- Two tasks at the tip of a jib tube: stop slack ropes from leaving their sheaves, and hold the screws of an air manifold outside.
- Datum: end face and axis of the tube.
- Sheaves: four, 98 mm in diameter, turning on a level axle that crosses the tube's axis 70 mm in from the end. They lie between 45 and 75 mm either side of the middle. Ropes are 4 mm thick and leave straight downward, 25 mm in.
- End cover: its inner face is 4 mm in; 161 mm is free between its legs.
- Manifold: two M6 screws, 40 mm either side, 25 mm above the axis, reaching 11 mm past the cover.
- 20 needed yearly.

Sheave rims come to 70 − 49 = 21 mm from the tube's end, and the cover's inner face is at 4 mm. A flat bar 16 mm thick against the cover therefore leaves 1 mm to the rims. A 4 mm rope can't pass.

The bar is 150 mm long, so it reaches the outer sides of the outer sheaves and still fits between the cover's legs. It is 50 mm high, from 5 mm below the axis to 45 mm above, which spans the rims' nearest point. The running ropes pass 3 mm from its face.

Two M6 threads go right through, and the screws engage 11 mm. Sawn 6061 flat bar needs only these two holes, tapped in a jig. It is light, which counts at the tip of a jib.

The part in FreeCAD (millimetres):

```python
"""Rope keeper. The origin is the middle of its face toward the sheaves, 20 mm in from the tube's end and 20 mm above the tube's axis; x runs along the bar, y up, and z out toward the cover."""

import FreeCAD as App
import Part
from FreeCAD import Vector

SIDES = (-1, 1)

MANIFOLD_SCREWS = [(s * 40, 25) for s in SIDES]
KEEPER_L, KEEPER_H, KEEPER_T, KEEPER_UP = 150, 50, 16, 20  # takes the manifold's screws, and keeps slack ropes on the tip sheaves
KEEPER_TAP = 6  # M6, tapped through

keeper = Part.makeBox(KEEPER_L, KEEPER_H, KEEPER_T, Vector(-KEEPER_L / 2, -KEEPER_H / 2, 0))
holes = [
    Part.makeCylinder(KEEPER_TAP / 2, KEEPER_T + 2, Vector(x, y - KEEPER_UP, -1))
    for x, y in MANIFOLD_SCREWS
]
keeper = keeper.cut(holes)

result = keeper
Part.show(result)
```
